Rotor shaft of an 850 W servo motor. Stations are in mm from the motor's mounting face, positive toward the load.

- Load end: standard 19 mm shaft from 18 to 58, keyway 5 × 3 × 25 centred at 42, M5 thread in the end.
- Shaft seal on diameter 25, at 0.5 to 5.5.
- Ball bearings: 25 bore at −16 to −1, 20 bore at −94 to −80, each against a shoulder on the rotor's side.
- Rotor core: 32 bore, at −59.3 to −21.8, slid on from the rear, with a 4 mm ring behind it. It must not slip or creep.
- Encoder hub: 10 bore, pushed over a shim against a shoulder at −99, with an M3 set screw at −104. A magnet in its bore begins at −108.5, or up to 0.5 nearer with a thin shim.
- Torque 13.8 N m peak, 3,000 rpm.
- 3,000 shafts a year.

Torsion is no problem: 13.8 N m on 19 mm is about 10 MPa. The neighbours set the diameters, so plain C45 is strong enough. Untreated, it is too soft under the seal: at 3,000 rpm the lip rubs at 3.9 m/s and wants at least 45 HRC, about 420 HB, where C45 has about 200 HB. The lip would wear a groove and leak, so the 25 mm journal is induction-hardened to at least 45 HRC from 0 to 8, before it is ground. The shaft is turned from both ends, and its journals are ground.

The steps fall from a 36 mm collar at −21.8 to −19.8, so every part slides on from its own end. The core and its ring are pressed against this collar from the rear. Their seat is knurled to 32.06, which bites into the 32 mm bores and needs no key. It runs 5 mm past the core to hold the ring as well.

The bearing seats are 0.01 over size, for a light press fit. Grooves 1.5 wide and 0.3 deep at their shoulders let the grinding wheel run out, so the rings sit flat.

At the rear, a 9.98 stub ends at −107.7. That keeps it 0.8 from the magnet, and still 0.3 with the thinnest shim. A flat, 5 mm long, takes the set screw over the hub's whole adjustment.

The part in CadQuery (millimetres):

```python
"""Motor shaft. The motor's face is z = 0. The seat of the rotor stack is knurled.
The seal's track, from z = 0 to 8, is induction-hardened to at least 45 HRC before it is ground."""

import math
import cadquery as cq

LEAD_IN = 0.5
SLIP = 0.02  # comes off a shaft or spigot that is pushed in by hand
CLOSE_FIT = 0.01
TIGHT = 0.01
RELIEF_W, RELIEF_DEPTH = 1.5, 0.3  # run-out beside a ground shoulder
DRILL_POINT = 140
PITCH = {3: 0.5, 4: 0.7, 5: 0.8, 6: 1, 8: 1.25, 18: 1.5}
CORE = {3: 2.5, 4: 3.3, 5: 4.2, 6: 5, 8: 6.8, 18: 16.5}
FRONT_BEARING = (25, 52, 15)  # 6205
FRONT_BEARING_Z = -16
MOTOR_SEAL = (25, 40, 5)
FRAME_Z, FRAME_L = -18, 46
SEAT_DEPTH = 3.8
BRACKET_Z, BRACKET_L = FRAME_Z - FRAME_L, 37
REAR_BEARING = (20, 47, 14)  # 6204
REAR_BEARING_Z = -94
REAR_Z = BRACKET_Z - BRACKET_L
STANDOFF_H = 12
BOARD_T = 1.6
ENCODER_BOARD_Z = REAR_Z - STANDOFF_H - BOARD_T
TURN_MAGNET = (10, 2)  # in the hub's bore, for the turn counter
MAGNET_SINK, MAGNET_CLEAR = 0.6, 0.8  # the magnet lies back from the Hall latch, and clear of the shaft's end with the thinnest shim
READ_HEAD_H, READ_GAP = 0.9, 1  # the read head's height, and the air between it and the disc
DISC_Z = ENCODER_BOARD_Z + BOARD_T + READ_HEAD_H + READ_GAP
STUB_SHOULDER_Z = -99
SET_SCREW_Z = -104
SHEET_T, SHEETS = 0.5, 75
STACK_L = SHEET_T * SHEETS
STACK_FRONT_Z = FRAME_Z - SEAT_DEPTH
STACK_Z = STACK_FRONT_Z - STACK_L
ROTOR_BORE_D = 32
KNURL_FIT = 0.06
END_RING_T = 4
MOTOR_SHAFT_D, MOTOR_SHAFT_Z, MOTOR_SHAFT_L = 19, 58, 40
MOTOR_KEY, MOTOR_KEY_Z = (5, 3, 25), 42
STUB_D, STUB_FLAT = 10, 4.5


def turned(*corners):
    """A round piece, revolved about z from half its section. A corner is (r, z)."""
    return cq.Workplane("XZ").polyline(corners).close().revolve(360, (0, 0, 0), (0, 1, 0))


def band(d0, d1, z, width):
    """A ring or a groove between two diameters."""
    return turned((d0 / 2, z), (d1 / 2, z), (d1 / 2, z + width), (d0 / 2, z + width))


def point_length(d):
    return d / 2 / math.tan(math.radians(DRILL_POINT / 2))


def drill_depth(size, thread):
    return thread + 3 * PITCH[size]


def tapped_hole(size, thread):
    """A blind tapped hole that runs down from z = 0, with its core hole and the drill's point."""
    deep, core = drill_depth(size, thread), CORE[size]
    return turned((0, 0), (size / 2, 0), (size / 2, -thread), (core / 2, -thread), (core / 2, -deep), (0, -deep - point_length(core)))


def keyway(key, shaft_d, z):
    """A round-ended keyway, from its floor outwards, on the +x side of a shaft."""
    width, depth, length = key
    return cq.Workplane("YZ", origin=(shaft_d / 2 - depth, 0, z)).slot2D(length, width, 90).extrude(depth)


def journal(d, z0, z1):
    """A seat that starts with a lead-in at z0 and runs to z1."""
    return [(d / 2 - LEAD_IN, z0), (d / 2, z0 + math.copysign(LEAD_IN, z1 - z0)), (d / 2, z1)]


REAR_SHOULDER_Z, SHAFT_END_D = REAR_BEARING_Z + REAR_BEARING[2], MOTOR_SHAFT_D - CLOSE_FIT
SHAFT_COLLAR_D = 36
MOTOR_SHAFT_FRONT = [
    *journal(SHAFT_END_D, MOTOR_SHAFT_Z, MOTOR_SHAFT_Z - MOTOR_SHAFT_L), *journal(MOTOR_SEAL[0] - SLIP, MOTOR_SHAFT_Z - MOTOR_SHAFT_L, 0),
    ((FRONT_BEARING[0] + TIGHT) / 2, -1), ((FRONT_BEARING[0] + TIGHT) / 2, FRONT_BEARING_Z), *journal(31, FRONT_BEARING_Z, STACK_FRONT_Z + 2),
    (SHAFT_COLLAR_D / 2, STACK_FRONT_Z + 2), (SHAFT_COLLAR_D / 2, STACK_FRONT_Z)]
MOTOR_SHAFT_REAR = [
    *journal(STUB_D - SLIP, DISC_Z + MAGNET_SINK + TURN_MAGNET[1] + MAGNET_CLEAR, STUB_SHOULDER_Z), *journal(18, STUB_SHOULDER_Z, REAR_BEARING_Z - 1),
    *journal(REAR_BEARING[0] + TIGHT, REAR_BEARING_Z - 1, REAR_SHOULDER_Z), *journal(26, REAR_SHOULDER_Z, STACK_Z - END_RING_T - 1),
    *journal(ROTOR_BORE_D + KNURL_FIT, STACK_Z - END_RING_T - 1, STACK_FRONT_Z)]
MOTOR_SHAFT_RELIEFS = [(FRONT_BEARING[0], FRONT_BEARING_Z), (REAR_BEARING[0], REAR_SHOULDER_Z - RELIEF_W)]
MOTOR_END_THREAD = 12

shaft = turned((0, MOTOR_SHAFT_Z), *MOTOR_SHAFT_FRONT, *MOTOR_SHAFT_REAR[::-1], (0, MOTOR_SHAFT_REAR[0][1]))
for d, z in MOTOR_SHAFT_RELIEFS:
    shaft = shaft.cut(band(d - 2 * RELIEF_DEPTH, d + 1, z, RELIEF_W))
shaft = (
    shaft
    .cut(keyway(MOTOR_KEY, MOTOR_SHAFT_D, MOTOR_KEY_Z))
    .cut(cq.Workplane("XY").box(2, STUB_D, 5).translate((STUB_FLAT + 1, 0, SET_SCREW_Z)))
    .cut(tapped_hole(5, MOTOR_END_THREAD).translate((0, 0, MOTOR_SHAFT_Z)))
)

result = shaft
```
